Inside the foot pedal of a welding roller set, a microswitch has to stand upright beneath the treadle. Design what holds it.

Zero is on the tray's floor, below the middle of the switch; x runs right, y back, z up. The switch is 20 mm long and 6.4 thick. Its right face is at x 3.2, and its two M2 holes are at y ±4.75, nominally at z 7.3. Two M3 studs rise 6.8 mm from the floor at x 12, y ±4.75.

The treadle comes down to 15 mm above the floor here. Its click point varies from pedal to pedal, so the fitter must be able to set the switch's height. The treadle has its own stops, and only the switch's light spring pushes on your part. Some grinding dust gets in. Plan for 1,000 a year.

The switch has an upright face and the studs stand on the floor, so an angle with one bend joins them. With so little force, 1.21 mm DC01 is stiff enough. It is laser cut, bent and zinc-plated.

The wall is 18 mm wide and 11.3 high, which leaves more than 3 mm under the pressed treadle. Its two slots are 2.4 mm wide for the M2 screws and let the switch move 0.8 mm up or down. Plain holes would leave the click wherever the tolerances put it. The slots stop 2 mm below the top edge and stay clear of the bend, where they would be pulled out of shape.

The foot reaches 12.8 mm out from the switch's face, 4 mm past the studs' centres. Its 3.4 mm holes drop over the studs. The foot points away from the switch, so the nuts are reached from above with the switch already in place.

The model, in build123d:

```python
"""Switch bracket. The switch is set in its slots so that the treadle lands 0.8 past the click.

Here z starts at the ground under the pedal's 3 mm rubber feet; the tray's floor, the brief's zero, lies at z 4.21.
"""

from build123d import *

SHEET_T = 1.21
SHEET_R = 1.2  # inside bend radius
CLEAR = {2: 2.4, 3: 3.4, 4: 4.5, 5: 5.5, 6: 6.6, 8: 9, 12: 13.5}  # clearance holes, ISO 273
FOOT_H = 3
PEDAL_FLOOR = FOOT_H + SHEET_T
SWITCH_W = 6.4
SWITCH_Z = 11.5
SWITCH_SETTING = 0.8  # up or down in the slots
SWITCH_M = 2
SWITCH_HOLES = (-4.75, 4.75)
BRACKET_L = 18
BRACKET_EDGE = 4
BRACKET_STUD_X = 12
BRACKET_M = 3
BRACKET_STUDS = [(BRACKET_STUD_X, y) for y in SWITCH_HOLES]
CUT = Mode.SUBTRACT


def at_x(x):
    """Drawn in y and z, extruded toward +x."""
    return Plane.YZ.offset(x)


def at_y(y):
    """Drawn in x and z, extruded toward -y."""
    return Plane.XZ.offset(-y)


def outline(plane, *corners):
    """A polygon; a third number rounds that corner."""
    with BuildSketch(plane) as sketch:
        Polygon(*[c[:2] for c in corners], align=None)
        for c in corners:
            if len(c) > 2:
                fillet(sketch.vertices().sort_by_distance((c[0], c[1], 0))[0], c[2])
    return sketch.sketch


def lug(plane, d, start, end):
    """A bar with round ends between two centres."""
    with BuildSketch(plane) as sketch:
        SlotCenterPoint(((start[0] + end[0]) / 2, (start[1] + end[1]) / 2), end, d)
    return sketch.sketch


def folded(plane, *line, t=SHEET_T, r=SHEET_R):
    """The section of a sheet with square bends; the metal lies left of the line."""
    points = [Vector(*p) for p in line]
    ways = [(b - a).normalized() for a, b in zip(points, points[1:])]
    lefts = [Vector(-w.Y, w.X) * t for w in ways]
    near, far = [line[0]], [tuple(points[0] + lefts[0])[:2]]
    for k, p in enumerate(points[1:-1]):
        turns_left = ways[k].cross(ways[k + 1]).Z > 0
        q = p + lefts[k] + lefts[k + 1]
        near.append((p.X, p.Y, r + t if turns_left else r))
        far.append((q.X, q.Y, r if turns_left else r + t))
    return outline(plane, *near, line[-1], tuple(points[-1] + lefts[-1])[:2], *far[::-1])


wall = SWITCH_W / 2
with BuildPart() as bracket:
    extrude(folded(at_y(0), (wall, SWITCH_Z + BRACKET_EDGE), (wall, PEDAL_FLOOR), (BRACKET_STUD_X + BRACKET_EDGE, PEDAL_FLOOR)),
            BRACKET_L / 2, both=True)
    for y in SWITCH_HOLES:
        extrude(lug(at_x(wall), CLEAR[SWITCH_M], (y, SWITCH_Z - SWITCH_SETTING), (y, SWITCH_Z + SWITCH_SETTING)), SHEET_T, mode=CUT)
    with Locations(*BRACKET_STUDS):
        Hole(CLEAR[BRACKET_M] / 2)

result = bracket.part
```
